Keep a planet wheel from rubbing on its carrier, and keep its needle cage inside the bore. One washer sits on each side of each of four planets, which makes 12,000 a year.

All sizes are about the pin's axis. The pin is 18 mm across. The wheel's bore is 24 mm, and each face has a recess 28.8 mm across and 0.6 mm deep. The recess floors are 21.8 mm apart, and the steel cheeks of the carrier 24 mm. The needle cage between the washers is 20 mm long. Total end play should be about 0.2 mm.

The gears have straight teeth, so side load is light. The washer slides in oil against steel on both sides.

A plain flat ring does this job, and at 12,000 a year it is stamped. Strip of hardened spring steel gives wear resistance and an even thickness without any later heat treatment that could warp the ring. Tumbling takes off the burr, which would otherwise score the cheek.

The thickness follows from the gap: 24 - 21.8 - 0.2 = 2 mm for two washers, so 1 mm each. Each stands 0.4 mm out of its recess and holds the wheel off the cheek.

The outside is 28 mm, loose in the recess and resting on its floor beyond the 24 mm bore, so the needle cage can't pass. The 18.2 mm hole slides over the pin.

The part in FreeCAD (millimetres):

```python
"""Output thrust washer."""

import FreeCAD as App
import Part
from FreeCAD import Vector

OUTPUT_NEEDLE_BORE = 18  # DIN 5405 needle cage K18x24x20: 26 kN static, against 6.5 kN at peak force
WASHER_T = 1
WASHER_PLAY = 0.2
OUTPUT_WASHER_D = 28
bore = OUTPUT_NEEDLE_BORE + WASHER_PLAY
od = OUTPUT_WASHER_D
thick = WASHER_T

ring = Part.makeCylinder(od / 2, thick).cut(Part.makeCylinder(bore / 2, thick))

result = ring
Part.show(result)
```
